- Rear one of two upright plates that carry a camera's roll frame on rollers. The camera swings below and between them.
- Datum: the roll axis. Angles run from straight up.
- Rollers: M3 axle screws at radii 70 and 94 mm, at ±36°. They must be adjustable by a few tenths, to set the rollers against their track.
- Roll servo: output axis 99.75 mm up. Case 40.4 x 20 mm, lying crosswise with its middle 10.1 mm to one side. M3 holes on 49.5 x 10 mm.
- A plate lies on top, 123 mm up, on blocks with M3 screws at ±27 mm across, 118 mm up.
- The other plate stands 35 mm ahead, joined by M3 spacers.
- Legs pass 125 mm from the axis on both sides.
- Load: 18 N from the rollers at 5 g, and the servo's reaction, up to 5.8 N m.
- Only one is built.

The plate has to reach from the crown down to rollers on both sides of a track, and leave the middle open for the camera. I rout it from 2 mm phenolic laminate, in one piece.

The main band runs from 96 to 122 mm radius, 3 mm inside the legs. Ten spacer holes at 117 mm radius tie it to the front plate, so that the two thin sheets act as a box. Two pointed lobes reach inward at ±36° and carry both rollers of each pair. Their tips are rounded at 5.5 mm around the inner hole. The roller holes are 3.6 mm for M3 screws, so each axle can shift 0.3 mm before it is tightened.

The servo needs a window of 40.9 x 20.5 mm, which would run into the opening. So I close the crown down to 84 mm above the axis, which leaves 5.5 mm of sheet below the window. Curved slots lighten the band.

CAD program (FreeCAD, mm):

```python
"""Rear arch."""

import math
import FreeCAD as App
import Part
from FreeCAD import Vector

M3_CLEAR = 3.2
PLATE = 2
ARCH_R = 122
ARCH_IN_R = 96
ARCH_TOP = 123
ARCH_DROP = 22
ARCH_SHOULDER_R = 40
ARCH_RUNG_R, ARCH_RUNGS = 117, (44, 61, 70, 87, 98)
ARCH_SLOT_R, ARCH_SLOT_W, ARCH_SLOTS = 107, 8, ((31, 56), (66, 94))
ARCH_CHORD = 84
LOBE_BASE_R, LOBE_SPREAD, LOBE_TIP_R, LOBE_ROUND = 100, 15, 60, 5.5
BLOCK = 10
BLOCK_Y = 27
RING_R = 89
RING_IN_R = 75
ROLLER_ANGLE = 36
ROLLER_D = 10
ROLLER_HOLE_D = 3.6  # the axles shift in these holes, to set the rollers against the rings
ROLLER_RADII = (RING_IN_R - ROLLER_D / 2, RING_R + ROLLER_D / 2)
MODULE = 1.5
PINION_TEETH = 17
SECTOR_TEETH = 116
ROLL_CENTRES = MODULE * (SECTOR_TEETH + PINION_TEETH) / 2
SERVO_L = 40.4
SERVO_W = 20
SERVO_AXIS = 10.1
SERVO_MID = SERVO_AXIS - SERVO_L / 2
SERVO_HOLES = [Vector(SERVO_MID + x * 49.5 / 2, y * 5, 0) for x in (-1, 1) for y in (-1, 1)]
SERVO_PLAY = 0.5
SIDES = (-1, 1)


def polar(radius, angle):
    return Vector(radius * math.cos(math.radians(angle)), radius * math.sin(math.radians(angle)), 0)


def from_crown(radius, angle):
    """A point on an arch, so many degrees from its top."""
    return polar(radius, 90 - angle)


def arch_rungs():
    return [from_crown(ARCH_RUNG_R, s * a) for s in SIDES for a in ARCH_RUNGS]


def roller_places():
    return [from_crown(r, s * ROLLER_ANGLE) for r in ROLLER_RADII for s in SIDES]


def crown_screws():
    return [Vector(s * BLOCK_Y, ARCH_TOP - BLOCK / 2, 0) for s in SIDES]


def arc(*points):
    return Part.Arc(*points).toShape()


def plate(*edges):
    """A closed outline, as thick as the plate."""
    return Part.Face(Part.Wire(edges)).extrude(Vector(0, 0, PLATE))


def holes(diameter, places):
    return [Part.makeCylinder(diameter / 2, PLATE, p) for p in places]


def upright_edges(shape):
    return [e for e in shape.Edges if e.BoundBox.ZLength > PLATE / 2]


def arc_slot(radius, width, angles):
    slots = []
    for s in SIDES:
        first, last = sorted(s * a for a in angles)
        middle = (first + last) / 2
        inner, outer = radius - width / 2, radius + width / 2
        first_tip = from_crown(radius, first) + from_crown(width / 2, first - 90)
        last_tip = from_crown(radius, last) + from_crown(width / 2, last + 90)
        slots.append(plate(
            arc(from_crown(outer, first), from_crown(outer, middle), from_crown(outer, last)),
            arc(from_crown(outer, last), last_tip, from_crown(inner, last)),
            arc(from_crown(inner, last), from_crown(inner, middle), from_crown(inner, first)),
            arc(from_crown(inner, first), first_tip, from_crown(outer, first)),
        ))
    return slots


def arch_outline(chord):
    """About the roll axis, y up. chord: the height at which the crown is closed off below."""
    shoulder = from_crown(ARCH_R, 45)
    left_shoulder = from_crown(ARCH_R, -45)
    flat = shoulder.x + shoulder.y - ARCH_TOP

    crown = Part.makePolygon([shoulder, Vector(flat, ARCH_TOP, 0), Vector(-flat, ARCH_TOP, 0), left_shoulder])
    feet = Part.makePolygon([
        Vector(-ARCH_R, 0, 0), Vector(-ARCH_R, -ARCH_DROP, 0),
        Vector(ARCH_R, -ARCH_DROP, 0), Vector(ARCH_R, 0, 0),
    ])
    arch = plate(
        arc(Vector(ARCH_R, 0, 0), from_crown(ARCH_R, 70), shoulder),
        *crown.Edges,
        arc(left_shoulder, from_crown(ARCH_R, -70), Vector(-ARCH_R, 0, 0)),
        *feet.Edges,
    )
    arch = arch.makeFillet(
        ARCH_SHOULDER_R, [e for e in upright_edges(arch) if abs(e.CenterOfMass.y - ARCH_TOP) < 0.01])

    tip = Vector(0, LOBE_TIP_R, 0)
    lobe = plate(*Part.makePolygon([
        tip, from_crown(LOBE_BASE_R, LOBE_SPREAD), from_crown(LOBE_BASE_R, -LOBE_SPREAD), tip,
    ]).Edges)
    lobe = lobe.makeFillet(
        LOBE_ROUND, [e for e in upright_edges(lobe) if abs(e.CenterOfMass.y - LOBE_TIP_R) < 0.01])

    legs = Part.makePolygon([
        Vector(-ARCH_IN_R, 0, 0), Vector(-ARCH_IN_R, -2 * ARCH_R, 0),
        Vector(ARCH_IN_R, -2 * ARCH_R, 0), Vector(ARCH_IN_R, 0, 0),
    ])
    opening = plate(
        arc(Vector(ARCH_IN_R, 0, 0), Vector(0, ARCH_IN_R, 0), Vector(-ARCH_IN_R, 0, 0)),
        *legs.Edges,
    )
    for s in SIDES:
        opening = opening.cut(lobe.rotated(Vector(0, 0, 0), Vector(0, 0, 1), s * ROLLER_ANGLE))
    opening = opening.cut(Part.makeBox(2 * ARCH_R, ARCH_R, PLATE, Vector(-ARCH_R, chord, 0)))
    opening = opening.removeSplitter()
    corners = [
        e for e in upright_edges(opening)
        if e.CenterOfMass.y > 1 and math.hypot(e.CenterOfMass.x, e.CenterOfMass.y) > RING_R
    ]
    opening = opening.makeFillet(5, corners)

    arch = arch.cut(opening).removeSplitter()
    arch = arch.makeFillet(
        5, [e for e in upright_edges(arch) if abs(e.CenterOfMass.y + ARCH_DROP) < 0.01])

    cutters = []
    for angles in ARCH_SLOTS:
        cutters += arc_slot(ARCH_SLOT_R, ARCH_SLOT_W, angles)
    cutters += holes(M3_CLEAR, arch_rungs() + crown_screws())
    cutters += holes(ROLLER_HOLE_D, roller_places())
    return arch.cut(cutters)


def servo_cutout():
    """Window and ear holes of a standard servo, about its output."""
    length, width = SERVO_L + SERVO_PLAY, SERVO_W + SERVO_PLAY
    window = Part.makeBox(length, width, PLATE, Vector(SERVO_MID - length / 2, -width / 2, 0))
    window = window.makeFillet(1.5, upright_edges(window))
    return [window] + holes(M3_CLEAR, SERVO_HOLES)


arch = arch_outline(ARCH_CHORD)
arch = arch.cut([c.translated(Vector(0, ROLL_CENTRES, 0)) for c in servo_cutout()])

result = arch.removeSplitter()
Part.show(result)
```
